Upper half of a screened cable plug's housing. Datum: x forward from the plug's shoulder, y from centre, z up from its underside (mm).

- Cage: width 18.35, top z 8.5, tip x 58.3. Stop face x 48.2, recess ≥10.6 wide, ≥1.2 deep. Latch shoulders x 18.6; flaps reach y ±8.1.
- Lower half: seam z 5.3; nibs x 41.5–42.4, underside rising from z 3.71 to 3.85; Ø1.5 holes at x −5.6, y ±7.2.
- Card: 16.42 wide, top z 3.25, 2.5 long edge notches at x 38.5; pushes rearward with 90 N.
- Slider: 0.3 thick arms, y ±8.85, z 1.1–6.9, stepping in to y ±7.95 from x 15 to pass under the flaps; tabs at x 1.4–3.4 reach in to y ±7.75 and end the stroke; spring tangs, 1.2 high, at x −10.4 reach in to y ±6.1; moves back 2; rests against rear face x −18.6.
- Springs: Ø1.7, y ±6.9, z 5.3, x −17.6 to −10.4.
- Collar: neck 10.2 × 8.6, flange x −16.75 to −14.65; half of 125 N.
- Cable shield: foil on the collar's soft nose, 9.8 × 9.0 about z 5.3, x −14.6 to −11.2; pressed in by 0.15 for contact.
- Rivets: Ø1.5, x −7.8, y ±7.2.
- Height limit z 11.9.
- Indoors, 0–70 °C; 100,000 a year.

The shell must screen, carry load and hold many small features, 100,000 times a year. Die-cast zinc, plated with nickel over copper, does this in one piece. Its rooms open to the seam, with draft.

Walls are mostly 0.8 mm. The 1.3 mm stop recess leaves 0.7 mm of roof below it.

The latch shoulders are square, so the pull does not wedge the flaps out. A 0.4 mm deep bevel at the flank lets go of a flap lifted nearly flush. Its two lands meet the flaps over 1.75 × 0.675 mm each: 62.5/2.4 = 26 MPa.

There is no room for screws beside the card, so hooks in the side walls hold the nose. Their faces slope to draw the seam shut. As cast they clear the nibs by 0.044 mm; 8 µm of copper and 8 µm of nickel on hook, nib and both faces of the seam take up 0.064 mm, so they bite by 0.02 mm. Two tapered dowels take shear at the rear, and an inner lip laps the seam.

Posts enter the card's notches and take the 90 N. Four ridges press on the card by 0.05 mm.

The part in FreeCAD (millimetres):

```python
"""Top shell."""

import math
import FreeCAD as App
import Part
from FreeCAD import Vector

WIDTH, HEIGHT, TIP = 18.35, 8.5, 58.3
SIDE = WIDTH / 2
STOP = TIP - 10.1  # QSFP-DD forward stop face
LATCH = STOP - 29.6  # QSFP-DD latch shoulders
LEAD_OUT = (0.8, 0.4)  # the shoulders' bevel lets go of a flap that is lifted nearly flush
STOP_SIDE, STOP_DEPTH = 5.4, 1.3  # QSFP-DD recess for the cage's stop tab, at the standard's full width
KEY_START, KEY_Y, KEY_NOTCH = 32, (-8.1, -6.4), 2
NOSE_HOLE, NOSE_HOLE_X, NOSE_HOLE_Y = 1.4, 49.5, 6.7
SPLIT = 5.3  # the seam, level with the cable's axis
REAR, NOSE = -18.6, 44
BLOCK_TOP = 11.8
TOP_SLOPE = 2.5
LIP_Z, SKIRT_Z, SKIRT_END = 6.5, 5.7, 52
LEAD_IN = (0.8, 0.5)
EDGE, DRAFT, CORE_DRAFT = 0.3, 1, 2.5
PLAY, RUN = 0.05, 0.15  # on each side of what lies still, and of what slides
HOOK_X, HOOK_Z, HOOK_REACH, HOOK_PLAY = 41.7, 3.7, 0.9, 0.2
WEDGE = 0.15
RIVET_X, RIVET_Y, RIVET_HOLE = -7.8, 7.2, 1.6
DOWEL_X, DOWEL_HOLE, DOWEL_PLAY, DOWEL_LENGTH = -5.6, 1.5, 0.06, 1.2
LAP, LAP_DEPTH = 0.75, 0.8  # the top shell's lip inside the seam
SEAT_LENGTH, SEAT_Y, SEAT_DEPTH = 6, 4.6, 0.8
WALL, WALL_Y, BULKHEAD, BULKHEAD_GAP = 0.8, 8.39, 1, 0.35  # floor, side walls and nose wall round the card
BRIDGE_STOP_Z = 8.2  # the rear face is square up to here, where it stops the slider
INLET, GROOVE_X, SADDLE_END = (10.2, 8.6), (-16.8, -14.6), -11.4
REAR_ROOM_SIDE, REAR_ROOM_END, MID_ROOM_SIDE, MID_ROOM_X, CARD_ROOM_X = 5.3, -2.9, 6.9, -4.2, 22.8
LEDGE_Y = 7.45
RIB_X = (26.4, 41)
RIB_GAP = 0.15
POST_LENGTH = 2.4
CRUSH_X, CRUSH_BASE, CRUSH = (27.2, 40.4), 0.4, 0.05  # ridges that the card flattens by this much
CARD_THICK = 1
CARD_Z = 2.25
NOTCH_X = 38.5
SHEET, STROKE = 0.3, 2
BEND_R = 4 * SHEET  # rounder bends, which hard strip needs
ARM_Y = 8.85
ARM_Z = (1.1, 6.9)
CHANNEL_Y = ARM_Y - SHEET / 2 - 0.1  # the arm lies under the flank by as much as its spring bows it
DIP_Y, DIP_X = 7.95, (12, 15)  # room for the cage's latch flap
RAMP_X = (18.8, 20.2, 21.4, 22.6)
FINGER_Z = (2.9, 5.1)
TOE_Y = 8.05
GUIDE_X = (-16.3, 1.4)
GUIDE_ANGLE = (45, 60)
GUIDE_LENGTH = 2
GUIDE_FLAT = 0.4
GUIDE_Y = [ARM_Y - SHEET / 2 - BEND_R * (1 - math.cos(a)) - GUIDE_FLAT * math.sin(a) for a in map(math.radians, GUIDE_ANGLE)]
RELIEF, RELIEF_PAST = 0.45, 0.2  # beside a bend, and past its start
TANG_X, TANG_Y, TANG_HEIGHT = -10.4, 6.1, 1.2  # the spring tang's rear face and its tip
WINDOW_X = (TANG_X - BEND_R - RELIEF_PAST, -7.4)
SPRING_D = 1.7
SPRING_FITTED = 7.2
SPRING_Y = 6.9
TROUGH_D = SPRING_D + 0.2
COLLAR_NOSE = (9.4, INLET[1])
FOIL, SQUEEZE = 0.2, 0.15  # turned-back braid with its tape, and by how much the saddles press it into the collar's nose


def slab(x0, x1, y0, y1, z0, z1):
    return Part.makeBox(x1 - x0, y1 - y0, z1 - z0, Vector(x0, y0, z0))


def lean(height):
    return height * math.tan(math.radians(DRAFT))


def pocket(x0, x1, y0, y1, mouth, floor, corner=0.6, blend=0.4):
    """What a drafted core leaves free, from its mouth to its floor."""
    height = abs(floor - mouth)
    inset = height * math.tan(math.radians(CORE_DRAFT))
    left, right, front, back = x0 + corner, x1 - corner, y0 + corner, y1 - corner
    # Two crossing wedges, with a quarter of a cone in each corner
    long = prism("XZ", [(x0, mouth), (x1, mouth), (x1 - inset, floor), (x0 + inset, floor)], (back - front) / 2, (front + back) / 2)
    cross = prism("YZ", [(y0, mouth), (y1, mouth), (y1 - inset, floor), (y0 + inset, floor)], (right - left) / 2, (left + right) / 2)
    radii = (corner, corner - inset) if floor > mouth else (corner - inset, corner)
    corners = []
    for i, (x, y) in enumerate([(right, back), (left, back), (left, front), (right, front)]):
        base = Vector(x, y, min(mouth, floor))
        cone = Part.makeCone(radii[0], radii[1], height, base, Vector(0, 0, 1), 90)
        cone.rotate(base, Vector(0, 0, 1), 90 * i)
        corners.append(cone)
    core = long.multiFuse([cross] + corners).removeSplitter()
    if blend:
        core = core.makeFillet(blend, [edge for edge in core.Edges if all(abs(v.Z - floor) < 1e-5 for v in edge.Vertexes)])
    return core


def oval(x0, x1, width, height, grow=0):
    """A body of oval section about the cable's axis, so much larger on each side."""
    r, y = height / 2 + grow, (width - height) / 2
    outline = Part.Wire([
        Part.LineSegment(Vector(x0, -y, SPLIT - r), Vector(x0, y, SPLIT - r)).toShape(),
        Part.Arc(Vector(x0, y, SPLIT - r), Vector(x0, y + r, SPLIT), Vector(x0, y, SPLIT + r)).toShape(),
        Part.LineSegment(Vector(x0, y, SPLIT + r), Vector(x0, -y, SPLIT + r)).toShape(),
        Part.Arc(Vector(x0, -y, SPLIT + r), Vector(x0, -y - r, SPLIT), Vector(x0, -y, SPLIT - r)).toShape(),
    ])
    return Part.Face(outline).extrude(Vector(x1 - x0, 0, 0))


def shell_room():
    """Inside of a shell: cable inlet, groove for the collar, saddle for the shield, troughs for the springs, room for pairs and card"""
    floor, block = HEIGHT - WALL, BLOCK_TOP - WALL
    mid_side = MID_ROOM_SIDE - LAP
    troughs = [Part.makeCylinder(TROUGH_D / 2, SPRING_FITTED, Vector(TANG_X, y, SPLIT), Vector(-1, 0, 0)) for y in (SPRING_Y, -SPRING_Y)]
    return oval(REAR - 1, GROOVE_X[0] + 0.5, *INLET).multiFuse([
        oval(GROOVE_X[1] - 0.5, SADDLE_END + 0.7, *COLLAR_NOSE, FOIL - SQUEEZE),
        pocket(*GROOVE_X, -REAR_ROOM_SIDE, REAR_ROOM_SIDE, SPLIT, block, 0.7),
        pocket(SADDLE_END, REAR_ROOM_END, -REAR_ROOM_SIDE, REAR_ROOM_SIDE, SPLIT, block - SEAT_DEPTH),
        pocket(MID_ROOM_X, CARD_ROOM_X + 3, -mid_side, mid_side, SPLIT, floor, 1),
        pocket(CARD_ROOM_X, NOSE - BULKHEAD, -LEDGE_Y, LEDGE_Y, SPLIT, LIP_Z, 1),
        # the roof stays thick under the key groove
        pocket(CARD_ROOM_X, NOSE - BULKHEAD, KEY_Y[1] + WALL, -KEY_Y[1], SPLIT, floor, 1),
    ] + troughs)


def side_pockets():
    """In each flank: the arm's channel, the latch pocket with its shoulders, and pockets for guide tabs and spring tang."""
    low, high, deep, out = ARM_Z[0] - RUN, ARM_Z[1] + RUN, DIP_Y - SHEET / 2 - RUN, SIDE + 1
    finger_low, step_y = FINGER_Z[0] - RUN - PLAY, TOE_Y - SHEET / 2 - PLAY
    tang_z = [SPLIT + side * (TANG_HEIGHT / 2 + RUN) for side in (-1, 1)]
    channel = [(REAR - 1, CHANNEL_Y), (DIP_X[0] - STROKE, CHANNEL_Y), (DIP_X[1] - STROKE, deep), (LATCH, deep),
               (LATCH, SIDE - LEAD_OUT[1]), (LATCH + LEAD_OUT[0], SIDE), (LATCH + LEAD_OUT[0], out), (REAR - 1, out)]
    flank = prism("XY", channel, (high - low) / 2, (low + high) / 2).multiFuse([
        # The ramp's slot has a step that bears the toe while the ramp lifts the flap
        slab(LATCH, RAMP_X[1] - RELIEF, deep, out, finger_low, SPLIT),
        slab(LATCH, CARD_ROOM_X + RUN, step_y, out, finger_low, SPLIT),
        # The front pockets end the stroke; the rear one runs out, and passes outside the spring's trough
        slab(GUIDE_X[1] - STROKE, GUIDE_X[1] + GUIDE_LENGTH + RELIEF, GUIDE_Y[1] - RUN, out, low, high),
        slab(REAR - 1, GUIDE_X[0] + GUIDE_LENGTH + RELIEF, GUIDE_Y[0] - RUN, out, low, SPLIT),
        # The tang's slot is narrower than the spring, which stays in its trough
        slab(TANG_X - SPRING_FITTED, TANG_X, SPRING_Y, out, tang_z[0], SPLIT),
        slab(WINDOW_X[0] - STROKE, TANG_X + SHEET + RELIEF, TANG_Y - RUN, out, *tang_z),
    ])
    return flank.fuse(flank.mirror(Vector(0, 0, 0), Vector(0, 1, 0)))


def prism(plane, points, reach, offset=0):
    """An outline drawn out to both sides of its plane."""
    place = {
        "XY": lambda a, b, c: Vector(a, b, c),
        "XZ": lambda a, b, c: Vector(a, c, b),
        "YZ": lambda a, b, c: Vector(c, a, b),
    }[plane]
    corners = [place(a, b, offset - reach) for a, b in points]
    return Part.Face(Part.makePolygon(corners + corners[:1])).extrude(place(0, 0, 2 * reach))


def lead_in(plane, x, edge, inward, size=LEAD_IN):
    """What a bevel takes off an edge at the nose."""
    return prism(plane, [(x - 2 * size[0], edge - inward * size[1]), (x + size[0], edge - inward * size[1]), (x + size[0], edge + 2 * inward * size[1])], WIDTH)


def dowels(play):
    """Tapered pins of the top shell"""
    radius = DOWEL_HOLE / 2 - play
    tip = radius - DOWEL_LENGTH * math.tan(math.radians(CORE_DRAFT))
    return [Part.makeCone(tip, radius, DOWEL_LENGTH, Vector(DOWEL_X, y, SPLIT - DOWEL_LENGTH)) for y in (RIVET_Y, -RIVET_Y)]


def hook_z(x):
    """Height of the hooks' wedge face."""
    return HOOK_Z + WEDGE * (x - HOOK_X)


def rivet_seats(face, floor):
    return [pocket(RIVET_X - SEAT_LENGTH / 2, RIVET_X + SEAT_LENGTH / 2, y0, y1, face, floor, 1.5, EDGE) for y0, y1 in ((SEAT_Y, WIDTH), (-WIDTH, -SEAT_Y))]


def shell_blank(profile):
    """A side profile drawn across the plug's width, with its outer edges rounded."""
    blank = prism("XZ", profile, SIDE)
    blank = blank.makeFillet(EDGE, [edge for edge in blank.Edges
                                    if abs(edge.tangentAt(edge.FirstParameter).x) > 0.9999 and edge.CenterOfMass.z > HEIGHT - 0.01])
    for side in (1, -1):
        blank = blank.cut(lead_in("XY", max(profile)[0], side * SIDE, -side))
    return blank


card_top, floor, throat = CARD_Z + CARD_THICK, HEIGHT - STOP_DEPTH, HOOK_X + HOOK_REACH
rib_z, rib_y = card_top + RIB_GAP, (LEDGE_Y + 0.1, WALL_Y - PLAY - 0.1)
shell = shell_blank([(REAR, SPLIT), (NOSE, SPLIT), (NOSE, SKIRT_Z), (SKIRT_END, SKIRT_Z), (SKIRT_END + 0.5, LIP_Z), (TIP, LIP_Z), (TIP, HEIGHT),
                     (0, HEIGHT), (-TOP_SLOPE, BLOCK_TOP), (REAR + lean(BLOCK_TOP - BRIDGE_STOP_Z), BLOCK_TOP), (REAR, BRIDGE_STOP_Z)])
shell = shell.cut(lead_in("XZ", TIP, HEIGHT, -1, (EDGE, EDGE)))
shell = shell.cut(slab(NOSE, TIP, -WALL_Y, WALL_Y, SPLIT, LIP_Z))
shell = shell.cut(shell_room())
shell = shell.fuse(slab(NOSE - BULKHEAD, NOSE, -WALL_Y, WALL_Y, card_top + BULKHEAD_GAP, SPLIT))
shell = shell.multiFuse(dowels(DOWEL_PLAY))
for side in (1, -1):
    # The lip laps the seam and centres the bottom shell; beside the card a rib does so
    shell = shell.fuse(pocket(MID_ROOM_X + 1.5, CARD_ROOM_X - 0.5, *sorted((side * (MID_ROOM_SIDE - LAP), side * (MID_ROOM_SIDE - PLAY))), SPLIT, SPLIT - LAP_DEPTH, 0.2, blend=0))
    shell = shell.fuse(pocket(*RIB_X, *sorted((side * LEDGE_Y, side * (WALL_Y - PLAY))), SPLIT, rib_z, 0.2, blend=0))
    # Under the rib: a tapered post in the card's notch, and ridges that press the card onto its ledge
    shell = shell.fuse(pocket(NOTCH_X - POST_LENGTH / 2, NOTCH_X + POST_LENGTH / 2, *sorted(side * y for y in rib_y), rib_z, CARD_Z + HOOK_PLAY, 0.1, blend=0))
    for x in CRUSH_X:
        ridge = [(x - CRUSH_BASE / 2, rib_z), (x, card_top - CRUSH), (x + CRUSH_BASE / 2, rib_z)]
        shell = shell.fuse(prism("XZ", ridge, (rib_y[1] - rib_y[0]) / 2, side * sum(rib_y) / 2))
    # Nose hook
    hook = [(HOOK_X, CARD_Z + BULKHEAD_GAP), (NOSE, CARD_Z + BULKHEAD_GAP), (NOSE, SPLIT), (throat, SPLIT),
            (throat, hook_z(throat)), (HOOK_X, HOOK_Z)]
    shell = shell.fuse(prism("XZ", hook, (SIDE - WALL_Y) / 2, side * (WALL_Y + SIDE) / 2))
shell = shell.removeSplitter().cut(side_pockets())
for seat in rivet_seats(BLOCK_TOP, BLOCK_TOP - SEAT_DEPTH):
    shell = shell.cut(seat)
# Stop recess, key groove and the notch in the thin rib
shell = shell.cut(pocket(STOP, TIP + 2, KEY_Y[0], STOP_SIDE, HEIGHT, floor, EDGE, blend=0))
shell = shell.cut(prism("XZ", [(TIP - LEAD_IN[0], floor), (TIP, floor - EDGE), (TIP, floor)], (STOP_SIDE - KEY_Y[0]) / 2 - RUN, (KEY_Y[0] + STOP_SIDE) / 2))
shell = shell.cut(pocket(KEY_START, STOP + KEY_NOTCH, *KEY_Y, HEIGHT, floor, blend=0))
shell = shell.cut(pocket(STOP, STOP + KEY_NOTCH, -WIDTH, KEY_Y[1], HEIGHT, floor, blend=0))
for side in (1, -1):
    nose_hole = Part.makeCylinder(NOSE_HOLE / 2, HEIGHT - SPLIT, Vector(NOSE_HOLE_X, side * NOSE_HOLE_Y, SPLIT))
    rivet_hole = Part.makeCylinder(RIVET_HOLE / 2, BLOCK_TOP, Vector(RIVET_X, side * RIVET_Y, 0))
    shell = shell.cut(nose_hole).cut(rivet_hole)

result = shell.removeSplitter()
Part.show(result)
```
